- In a router spindle turning at about 23,200 rpm, this part clamps the outer rings of the two front bearings against a lip in their steel seat. The datum is the rear face of the rear outer ring.
- Bearings: 25 × 47 × 12 mm. The outer ring's face begins at about Ø40; inner ring and seals must stay untouched. Each bearing may be up to 0.25 mm narrow.
- Seat: bore Ø47.005, ending 2 mm behind the datum. Four Ø3.4 holes on a Ø54 circle take M3 screws from the front, which end 6.3 mm behind the datum.
- Shaft: a Ø31 collar runs 12 mm back from the datum. The part goes on over the nose, before the bearings.
- Room: the housing's bore is Ø65, and the winding begins 11 mm behind the datum.
- Load: 300 N of cutter thrust toward the rear.
- Surroundings: closed motor room, greased bearings.
- Yearly need: 5,000.

The clamping force must reach the outer rings whatever their width, so a pilot does the pressing and the flange never touches the seat. The pilot is 2.8 mm high and the seat ends 2 mm behind the rings, which leaves 0.8 mm. Two bearings, each 0.25 mm narrow, use up 0.5 mm of it.

- **Process:** turned from C45, drilled and tapped. The clamping face is ground so that it does not tilt the rings.
- **Pilot:** Ø46.95, which slides into the Ø47.005 bore and centres the part.
- **Recess:** Ø42.6 × 1 mm, so that only the outer ring is touched and the seals stay clear.
- **Bore:** Ø31.6 runs 0.3 mm clear of the shaft's collar, a narrow gap between motor room and bearings.
- **Flange:** Ø64 × 4.2 mm passes the Ø65 housing bore and stays 4 mm off the winding. Its four M3 threads hold 3.5 mm of screw; the thrust adds at most 300 / 4 = 75 N to each.

CAD program (build123d, mm):

```python
"""Retainer. Its pilot enters the bearing bore, and bears at z = 0 on the outer rings."""

from math import cos, radians, sin
from build123d import *

LIP_D = 42.6
RETAINER_PCD = 54
RETAINER_D, RETAINER_T, RETAINER_PILOT, RETAINER_RECESS = 64, 7, (46.95, 2.8), 1
GAP = 0.3  # all round, between the bore and the shaft's collar
COLLAR_D = 31
DOWN = (Align.CENTER, Align.CENTER, Align.MAX)


def on_circle(d, count, start=0):
    return [(d / 2 * cos(radians(start + 360 * i / count)), d / 2 * sin(radians(start + 360 * i / count))) for i in range(count)]


RETAINER_SCREWS = on_circle(RETAINER_PCD, 4, 45)

pilot, height = RETAINER_PILOT
with BuildPart() as retainer:
    Cylinder(pilot / 2, height, align=DOWN)
    with Locations((0, 0, -height)):
        Cylinder(RETAINER_D / 2, RETAINER_T - height, align=DOWN)
    CounterBoreHole(COLLAR_D / 2 + GAP, LIP_D / 2, RETAINER_RECESS)
    with Locations(*RETAINER_SCREWS):
        Hole(3 / 2)

result = retainer.part
```
